Hollow link between a robot's elbow and its wrist. Datum: roll bearing's front face, on the roll axis; x forward, y left, z up.
- Bearing: ten M5 screws from behind on a 97 mm circle. An 80 mm pilot enters 4 mm, followed by an 80 × 8 mm seal on a 60 mm pipe that ends at x = 17.
- A seal sleeve of 110 mm bore sits between x = 2 and 24.
- Wrist plate at x = 418, reaching from y = −64 to 117 and z = ±74. M6 screws at (10, ±62) and (−34, ±45), 6 mm dowels at (−12, ±42).
- Two motors, 60 mm square and 126 mm long, reach back from the plate at (56, 31) and (61, −31). Their plugs must be reachable.
- A 50 mm cable way at y = −4 stays open; the motor leads need one clip.
- Bending up to 1,030 N m. Weight loads the elbow.
- Oil mist; 40 a year.

A light, closed shell round two motors calls for a cored casting, and weight at the elbow calls for aluminium. I sand cast it in A356 and mill both ends.

The skin grows from the round neck to a rounded 181 × 148 mm section at the wrist, with 6 mm walls. It parts on the level middle plane. One core forms the room and opens at both ends, where it is held. The front opening clears the motors by about 1.5 mm.

The neck is 110 mm outside and 80 mm inside, or 94,000 mm³. At 1,030 N m it sees 11 MPa, and the thinnest wall ahead of it, a ring of about 125 over 113 mm, sees 16 MPa. In front of it the room opens as a cone, at 30° to the axis, so the thin wall thickens gradually into the shoulder. The neck's M5 threads are 16 mm deep, as aluminium needs.

A 164 × 60 mm window in the right side reaches the motor plugs. A milled recess round it takes a flush lid. A cast boss on the opposite wall holds the clip.

The model, in CadQuery:

```python
"""Forearm. The origin lies on the roll axis, 180 mm behind the datum."""

import math
import cadquery as cq

MOTOR_FRAME = 60
J4_RING_BORE, J4_RING_HOLES, J4_RING_INNER_CIRCLE = 80, 10, 97
J5_RING_WIDTH = 15
SLIP = 0.02
DRAFT = 1.5
PIPE_D = 60
BARREL_X = (66, 180)
HYPOID_PINION = 15
NECK_D = 110
NECK_X = 204
FOREARM_ROWS = [(174, -61, 61, 61, 2, 2), (204, -61, 62, 61, 2, 2), (245, -62, 69, 63, 2.1, 2.3), (300, -63, 89, 68, 2.5, 3),
                (370, -64, 110, 73, 2.9, 3.8), (440, -64, 117, 74, 3, 4), (520, -64, 117, 74, 3, 4), (605, -64, 117, 74, 3, 4)]
FOREARM_WALL = 6
SEAM_X = 598
ROOM_X, ROOM_FLARE = NECK_X + 4, (80, 30)  # the room opens from the neck as a cone, so that the wall thickens into the shoulder: diameter and half angle
CHEEK_Y = 52
GUARD_Y = -52
LID_X, LID, LID_WINDOW, LID_PITCH = 437, (274, 80), (164, 60), (210, 36)  # over the wrist motors' plugs: middle, recess, opening, screws
PASSAGE, PASSAGE_Y = 50, -4  # tool cable way
FOREARM_CLIP = (378, 67)  # x and y of a boss on the left wall, across from the lid's opening
WRIST_MODULE, WRIST_PINION_TEETH, WRIST_WHEEL_TEETH = 1, 27, 33  # gears that the wrist motors drive; their centre distance places the motors
SPUR_CENTRES = WRIST_MODULE * (WRIST_PINION_TEETH + WRIST_WHEEL_TEETH) / 2
DOWEL = 6
J5_GEAR_Y, HYPOID_T, TOOTH_ROOM = CHEEK_Y + J5_RING_WIDTH, 10, 5  # gears in the wrist; the last number sets the lower motor further left than the upper
SHAFT_Y, SHAFT_Z, MOTOR_Z = J5_GEAR_Y + HYPOID_T + HYPOID_PINION / 2 + 0.5, 23, 31
MOTOR_Y = SHAFT_Y - math.sqrt(SPUR_CENTRES ** 2 - (MOTOR_Z - SHAFT_Z) ** 2)
THREADS = {5: (0.8, 4.2), 6: (1, 5)}  # pitch and drill
LEAD_IN, DRILL_POINT = 0.5, 140


def facing(way, x=0.0, y=0.0, z=0.0):
    """The plane through a point that looks along an axis."""
    normal = {"X": cq.Vector(1, 0, 0), "Y": cq.Vector(0, 1, 0), "Z": cq.Vector(0, 0, 1)}[way[1]] * (1 if way[0] == "+" else -1)
    return cq.Plane(origin=(x, y, z), xDir=(0, 1, 0) if way[1] == "X" else (1, 0, 0), normal=normal)


def ring_of(diameter, count, first=0.0):
    return [(diameter / 2 * math.cos(a), diameter / 2 * math.sin(a)) for a in (math.radians(first + 360 * k / count) for k in range(count))]


def corners(across, along, centre=(0, 0)):
    return [(centre[0] + u * across / 2, centre[1] + v * along / 2) for u, v in ((1, 1), (-1, 1), (-1, -1), (1, -1))]


def sunk(plane, spots, profile):
    """Round tools that an (r, z) outline sweeps about the plane's normal at each spot."""
    tool = cq.Workplane("XZ").polyline(profile).close().revolve(360, (0, 0, 0), (0, 1, 0)).val()
    return cq.Workplane(plane).pushPoints(spots).eachpoint(lambda loc: tool.moved(loc), True)


def blind(plane, spots, d, depth, drill, drill_depth):
    """Blind holes, finished to a depth and drilled deeper."""
    r = drill / 2
    tip = -drill_depth - r / math.tan(math.radians(DRILL_POINT / 2))
    return sunk(plane, spots, [(0, 0), (d / 2, 0), (d / 2, -depth), (r, -depth), (r, -drill_depth), (0, tip)])


def tapped(plane, spots, size, depth):
    pitch, drill = THREADS[size]
    return blind(plane, spots, size, depth, drill, depth + 3 * pitch)


def block(x0, x1, y0, y1, z0, z1):
    return cq.Workplane("XY").box(x1 - x0, y1 - y0, z1 - z0, centered=False).translate((x0, y0, z0))


def half_section(x, y0, y1, half, right, left, side=1):
    """The upper or lower edge of the forearm at x: two quarter superellipses that lean in from the parting."""
    middle, wide, lean = (y0 + y1) / 2, (y1 - y0) / 2, half * math.tan(math.radians(DRAFT))
    points = []
    for k in range(17):
        c, s = math.cos(k * math.pi / 16), math.sin(k * math.pi / 16)
        power = left if c > 0 else right
        reach = (abs(c) ** power + abs(s) ** power) ** (-1 / power)
        points.append(cq.Vector(x, middle + (wide - lean * s * reach) * c * reach, side * half * s * reach))
    ways = [cq.Vector(0, -lean, way * side * half).normalized() * (half * math.pi / 16) for way in (1, -1)]
    return cq.Edge.makeSpline(points, tangents=ways, parameters=[float(k) for k in range(17)], scale=False)


def section(*row):
    return cq.Wire.assembleEdges([half_section(*row), half_section(*row, side=-1)])


def forearm_loft(wall=0.0):
    """The skin, or with a wall the room inside it."""
    return cq.Workplane(obj=cq.Solid.makeLoft([section(x, y0 + wall, y1 - wall, half - wall, *full) for x, y0, y1, half, *full in FOREARM_ROWS]))


FOREARM_END, FOREARM_NECK = facing("+X", SEAM_X), facing("-X", BARREL_X[1])
SEAM_SPOTS = [(y, side * z) for y, z in ((10, 62), (-34, 45)) for side in (1, -1)]
DOWEL_SPOTS = [(-12, 42), (-12, -42)]
LID_FACE = facing("-Y", LID_X, GUARD_Y)


def forearm_core():
    """The room for the wrist motors, with the openings at both ends."""
    room = forearm_loft(FOREARM_WALL).intersect(block(ROOM_X, SEAM_X - 22, -100, 150, -100, 100))
    room = room.faces(">X").edges().fillet(4)

    length = SEAM_X - ROOM_X
    r = ROOM_FLARE[0] / 2
    flare = cq.Solid.makeCone(r, r + length * math.tan(math.radians(ROOM_FLARE[1])), length,
                              cq.Vector(ROOM_X, 0, 0), cq.Vector(1, 0, 0))
    boss = cq.Workplane(obj=cq.Solid.makeCone(12, 12 - 50 * math.tan(math.radians(3)), 50,
                                              cq.Vector(FOREARM_CLIP[0], FOREARM_CLIP[1] + 50, 0), cq.Vector(0, -1, 0)))
    boss = boss.faces("<Y").edges().fillet(2)
    pipe = cq.Workplane(facing("+X", BARREL_X[1] - 50)).circle((PIPE_D + 6) / 2).extrude(NECK_X + 20 - BARREL_X[1] + 50)

    mouth = facing("+X", SEAM_X - 24)
    motors = (
        cq.Workplane(mouth)
        .center(MOTOR_Y + TOOTH_ROOM / 2, 0)
        .rect(MOTOR_FRAME + TOOTH_ROOM + 3, 2 * MOTOR_Z + MOTOR_FRAME + 3)
        .extrude(75)
        .edges("|X")
        .fillet(11)
    )
    passage = cq.Workplane(mouth).center(PASSAGE_Y + 14, 0).slot2D(PASSAGE + 32, PASSAGE + 4).extrude(75)

    return (
        room.intersect(cq.Workplane(obj=flare))
        .cut(block(LID_X - LID[0] / 2 - 10, SEAM_X, -100, GUARD_Y + FOREARM_WALL, -100, 100))
        .cut(boss)  # leaves the clip's boss
        .union(pipe)
        .union(motors.union(passage))
    )


envelope = (
    cq.Workplane("XY")
    .polyline([(BARREL_X[1], 0), (BARREL_X[1], NECK_D / 2 - 1), (BARREL_X[1] + 1, NECK_D / 2), (NECK_X, NECK_D / 2),
               (NECK_X, 150), (SEAM_X, 150), (SEAM_X, 0)])
    .close()
    .revolve(360, (0, 0, 0), (1, 0, 0))
)
lid_recess = cq.Workplane(LID_FACE).slot2D(*LID).extrude(20)
lid_window = cq.Workplane(LID_FACE).rect(*LID_WINDOW).extrude(-FOREARM_WALL - 1).edges("|Y").fillet(20)

forearm = forearm_loft().cut(forearm_core()).intersect(envelope).cut(lid_recess).cut(lid_window)

# Ring gear pilot and pipe seal
seat_r = J4_RING_BORE / 2
forearm = forearm.cut(sunk(FOREARM_NECK, [(0, 0)], [(0, 0), (seat_r + LEAD_IN, 0), (seat_r, -LEAD_IN), (seat_r, -14), (0, -14)]))
# Ring gear screws
forearm = forearm.cut(tapped(FOREARM_NECK, ring_of(J4_RING_INNER_CIRCLE, J4_RING_HOLES), 5, 16))
# Wrist unit screws
forearm = forearm.cut(tapped(FOREARM_END, SEAM_SPOTS, 6, 15))
# Dowels
forearm = forearm.cut(blind(FOREARM_END, DOWEL_SPOTS, DOWEL + SLIP, 9, DOWEL - 0.3, 9 + 1.5))
# Lid screws
forearm = forearm.cut(cq.Workplane(LID_FACE).pushPoints(corners(*LID_PITCH)).circle(5 / 2).extrude(-FOREARM_WALL))
# Wrist lead clip
forearm = forearm.cut(tapped(facing("-Y", *FOREARM_CLIP), [(0, 0)], 5, 9))

result = forearm
```
